Between the bar that hangs on a tip ball and the plate that is bolted to a test head, this part fills the distance. Measured from the ball's centre toward the head, the bar's face is at 64 mm and the plate's back must be at 132 mm. The bar is 42 mm wide and has countersunk M10 holes 107 mm above and below the ball's axis. The plate is 240 mm wide and 12 mm thick. Each side carries 2.5 kN at the acceptance load, and the head may stand upright or be turned on its side by 90°. The distance changes with the customer's head, so it should be easy to alter. We make 80 a year; the floor is dry and clean.

A solid bar of S235, sawn and drilled, suits a piece whose 68 mm depth changes from order to order. It is 250 mm high and 30 mm thick.

The hard case is the head on its side, because the load then bends the joint across the 30 mm. At the plate that is 2.5 kN × 132 mm = 330 N m. Over half the thickness it pulls with 22 kN, so five M8 threads in a column, 50 mm apart, take 4.4 kN each. At the bar the moment is only 160 N m, and two M10 threads carry 5.3 kN each. The steel itself sees 9 MPa, so the screws set the thickness, not the bar's strength.

The threads are blind, 21 and 22 mm deep, from opposite faces.

The model, in CadQuery:

```python
"""Plate spacer."""

import cadquery as cq

LEFT, RIGHT = -1, 1
SIDES = (LEFT, RIGHT)
PITCH = {4: 0.7, 5: 0.8, 6: 1, 8: 1.25, 10: 1.5, 12: 1.75, 16: 2, 20: 2.5}
CORE = {4: 3.3, 5: 4.2, 6: 5, 8: 6.8, 10: 8.5, 12: 10.2, 16: 14}
CARRIER_X = 52
CARRIER_T = 12
CARRIER_HOLE_Z = 107
SPACER_W, SPACER_T, SPACER_H = 68, 30, 250
PLATE_X = CARRIER_X + CARRIER_T + SPACER_W
PLATE_PITCH = 50

CARRIER_SCREWS = [(0, s * CARRIER_HOLE_Z) for s in SIDES]
PLATE_SCREWS = [(k * PLATE_PITCH, 0) for k in range(-2, 3)]


def tap(body, face, points, size, depth):
    """Blind tapped holes, drilled two pitches deeper."""
    return (
        body.copyWorkplane(face)
        .pushPoints(points)
        .hole(size, depth)
        .pushPoints(points)
        .hole(CORE[size], depth + 2 * PITCH[size])
    )


carrier_face = cq.Workplane("YZ", origin=(-CARRIER_X - CARRIER_T, 0, 0))
plate_face = cq.Workplane("ZY", origin=(-PLATE_X, 0, 0))

spacer = cq.Workplane("XY").box(SPACER_W, SPACER_T, SPACER_H).translate((-PLATE_X + SPACER_W / 2, 0, 0))
spacer = tap(spacer, carrier_face, CARRIER_SCREWS, 10, 22)
spacer = tap(spacer, plate_face, PLATE_SCREWS, 8, 21)

result = spacer
```
